Fixed guide for a spring clip that holds an M.2 SSD down on a circuit board. Datum: the board's top, at the centre of the card's 3.5 mm end notch; y points towards the card.

What it meets:
- Card: underside at z = 2.5, 0.8 mm thick. Chips beneath it come down to z = 1.0.
- Board: 1.57 mm thick, with 1.55 mm holes at (±2.2, 2).
- Clip: slides 1.5 mm towards -y. Its legs are 5.3 mm apart inside and 2.4 mm long, ending at y = -2.4 at rest, where the base must stop them. Its lips reach in to x = ±1.85 with their tops at z = 1.2, and run on past the legs to y = 0.6 at rest. A central blade 0.9 mm wide reaches y = -0.4.
- The clip's nose passes over the card at z = 3.35 and needs support while the card is pressed in with up to 15 N.
- Coil spring, 1.7 mm outside, from y = -5.6 to -1.3; up to 4.2 N.

No play on the board is allowed. V-0 plastic; 30,000 a year.

The base has to guide, stop and support in very little height, so it is moulded in stiff PBT-GF30 V0.

A rail 5.1 mm wide stands on a 3.5 mm keel. The clip's lips run under it with 0.1 mm play, which stops the clip lifting. Wings behind the rail, 10.8 mm across, stop the clip's legs at y = -2.4 and form the shelf for the card at z = 2.5.

A half-round post of 1.45 mm radius fits the card's notch with 0.3 mm to spare. Its top is 0.02 mm below the nose, so it bears the nose when the card presses on it.

The pads that carry the pegs are only 0.9 mm high and pass under the card's chips. Two 1.4 mm pegs go through the board and are heat-staked to heads 2.4 mm across, which takes out the play.

A 1.1 mm slot passes the blade. The spring's pocket is open below, so the spring goes in before the base is staked.

The model, in CadQuery:

```python
"""Clip base."""

import cadquery as cq

BOARD_T = 1.57
CARD_Z = 2.5
CARD_T = 0.8
CLIP_Y = (-4.8, -2.4)
CLIP_PLAY = 0.1
ROOF_END = -0.4
NOSE_Z = CARD_Z + CARD_T + 0.05
RAIL_HALF, RAIL_FRONT, RAIL_Z, WING_HALF, WING_END = 2.55, -6.8, 1.3, 5.4, 0.6
KEEL_HALF, KEEL_FRONT, BLADE_HALF = 1.75, -6.4, 0.45
CLIP_SPRING_Y = (-5.6, -1.3)
CLIP_SPRING_D = 1.7
PEG_AT = (2.2, 2)
PEG_D = 1.4
PEG_HEAD = (2.4, 0.7)
PEG_PAD_Z = 0.9


def about(middle, size):
    return middle - size / 2, middle + size / 2


def block(x, y, z):
    """A rib, or a pocket, between three pairs of limits."""
    return cq.Workplane("XY", origin=(x[0], y[0], z[0])).box(
        x[1] - x[0], y[1] - y[0], z[1] - z[0], centered=False
    )


staked = True

head_d, head_h = PEG_HEAD
pegs = [PEG_AT, (-PEG_AT[0], PEG_AT[1])]

# Shelf for the card, on a pad that carries the peg
pad_half = PEG_AT[0] + 1.1
under_wing = block((KEEL_HALF, WING_HALF), (CLIP_Y[1], WING_END + 0.2), (0, RAIL_Z))
wings = block((-WING_HALF, WING_HALF), (CLIP_Y[1], WING_END), (RAIL_Z, CARD_Z)).edges("|Z").fillet(0.7)
base = (
    cq.Workplane("XY")
    .circle(2.3)
    .extrude(CARD_Z)
    .union(block((-pad_half, pad_half), about(PEG_AT[1], 2.4), (0, PEG_PAD_Z)))
    .cut(under_wing)
    .cut(under_wing.mirror("YZ"))
    .union(wings)
)

# Rail on a keel, with a rounded nose
rail = (
    block((-RAIL_HALF, RAIL_HALF), (RAIL_FRONT, CLIP_Y[1]), (RAIL_Z, CARD_Z))
    .edges(">Z and <Y")
    .fillet(0.8)
)
keel = block((-KEEL_HALF, KEEL_HALF), (KEEL_FRONT, 0), (0, RAIL_Z))
base = base.union(rail).union(keel)

# Post in the card's 3.5 notch; it bears the nose while the card presses on the ramp
post = (
    cq.Workplane("XY", origin=(0, 0, CARD_Z))
    .moveTo(1.45, 0)
    .threePointArc((0, 1.45), (-1.45, 0))
    .close()
    .extrude(NOSE_Z - CARD_Z - 0.02)
)
base = base.union(post)

# Peg, heat-staked under the board, so that the base has no play
peg_length = BOARD_T if staked else BOARD_T + head_h * (head_d / PEG_D) ** 2
base = base.union(cq.Workplane("XY").pushPoints(pegs).circle(PEG_D / 2).extrude(-peg_length))
if staked:
    heads = (
        cq.Workplane("XY", origin=(0, 0, -BOARD_T - head_h))
        .pushPoints(pegs)
        .circle(head_d / 2)
        .extrude(head_h)
    )
    base = base.union(heads)

# Slot for the clip's blade, and the spring's pocket
slot_half = BLADE_HALF + CLIP_PLAY
spring_half = CLIP_SPRING_D / 2 + 0.1
result = base.cut(
    block((-slot_half, slot_half), (RAIL_FRONT, ROOF_END + CLIP_PLAY), (0, CARD_Z))
).cut(
    block(
        (-spring_half, spring_half),
        (CLIP_SPRING_Y[0], CLIP_SPRING_Y[1] + 0.1),
        (0, CLIP_SPRING_D + 0.1),
    )
)
```
